We need the lower leg of a hopping robot. Datum: the knee axis where it crosses the thigh's middle plane; x runs to the foot, y along the knee axis.

The shin is driven by an 11 mm square hub on the knee axis, from y = -23 to -37, and held from outside by an M4 screw with a 12 mm washer. The knee's housing, 16 mm in radius, reaches y = -20.5. The foot is a rubber ball centred at x = 230, y = 0. It has a flat 18 mm before its centre, with an 11 mm hole 20 mm deep.

The knee folds to within 10 degrees of the thigh, both ways. There the shin may rest on the thigh's soft wrap, 33 mm across and 74 to 106 mm from the knee. The foot brings 55 N along the shin or 30 N across it. Low mass matters. Six a year.

The hub sits beside the knee and the foot in the thigh's plane, so the shin has to cross over 32 mm. It runs straight past the housing, 2.5 mm clear, and swings back in a smooth S between 35 and 175 mm. For a curved, tapering shape at six a year I use sintered PA12, laid so that its length runs along the layers.

The square socket is the weakest place. The shin is 18 x 22 mm there, which leaves 5.4 mm beside the hub. A sideways 30 N at the foot gives 6.9 N m. On the rounded walls beside the hub, with a section modulus of about 330 mm³, that is 21 MPa, roughly half of what PA12 bears. The 55 N along the shin gives only 55 x 0.032 = 1.8 N m.

Towards the foot the section shrinks to a 14 mm round to save mass where it swings fastest. It ends in a 16 mm shoulder and a 10.9 mm peg, which is bonded into the ball. The hub is bonded too, with 0.1 mm on each side.

The part in CadQuery (millimetres):

```python
"""Shin. An S that brings the foot back into the thigh's plane."""

import math
import cadquery as cq

SHIN = 230
HUB_Y, HUB_SQUARE, HUB_L, HUB_WASHER = -23, 11, 14, (4.3, 12, 1)
FOOT_NECK = 18
PEG_D = 11
PEG_L = 20
SHIN_ROWS = [(-12, -32, 10, 12), (-10.5, -32, 15, 18), (-6, -32, 18, 22), (8, -32, 18, 22), (35, -32, 17, 22), (60, -31, 17, 21), (85, -26, 17, 21),
             (105, -19.5, 17, 20), (125, -11.5, 16, 19), (150, -3.5, 16, 19), (175, 0, 15, 15), (195, 0, 14, 14), (SHIN - FOOT_NECK, 0, 16, 16)]


def shin_section(x, y, thick, wide):
    """A full oval at the knee, a circle at the foot."""
    power = 2 + 1.2 * max(0, min(1, (195 - x) / 150))
    ring = [(math.cos(math.radians(a)), math.sin(math.radians(a))) for a in range(0, 360, 15)]
    size = [(abs(c) ** power + abs(s) ** power) ** (-1 / power) for c, s in ring]
    points = [(y + c * k * thick / 2, s * k * wide / 2) for (c, s), k in zip(ring, size)]
    return cq.Workplane("YZ", origin=(x, 0, 0)).spline(points, periodic=True, makeWire=True).val()


def shin_rows():
    """SHIN_ROWS, with more rows on smooth curves between them."""
    rows, out = SHIN_ROWS, []
    rates = [[(v - u) / (b[0] - a[0]) for u, v in zip(a, b)] for a, b in zip(rows, rows[1:])]
    slopes = [rates[0], *([2 * p * q / (p + q) if p * q > 0 else 0 for p, q in zip(a, b)] for a, b in zip(rates, rates[1:])), rates[-1]]
    for a, b, da, db in zip(rows, rows[1:], slopes, slopes[1:]):
        h, count = b[0] - a[0], 3 if b[0] < 10 else 2
        for t in (k / count for k in range(count)):
            out.append([(1 + 2 * t) * (1 - t) ** 2 * u + t * (1 - t) ** 2 * h * p + t * t * (3 - 2 * t) * v + t * t * (t - 1) * h * q for u, v, p, q in zip(a, b, da, db)])
    return out + [rows[-1]]


peg = (
    cq.Workplane("YZ", origin=(SHIN - FOOT_NECK, 0, 0))
    .circle(PEG_D / 2 - 0.05)
    .extrude(PEG_L - 0.5)
    .faces(">X")
    .chamfer(1)
)
hub = (
    cq.Workplane("XZ", origin=(0, HUB_Y + 2, 0))
    .rect(HUB_SQUARE + 0.2, HUB_SQUARE + 0.2)
    .extrude(HUB_L + 2)
    .edges("|Y")
    .fillet(0.8)
)
hub_mouth = cq.Workplane("XZ", origin=(0, HUB_Y, 0)).circle(15.6 / 2).extrude(-2)
washer_seat = cq.Workplane("XZ", origin=(0, HUB_Y - HUB_L, 0)).circle((HUB_WASHER[1] + 0.6) / 2).extrude(6)

shin = (
    cq.Workplane(obj=cq.Solid.makeLoft([shin_section(*row) for row in shin_rows()]))
    .union(peg)
    .cut(hub)
    .cut(hub_mouth)
    .cut(washer_seat)
)

result = shin
```
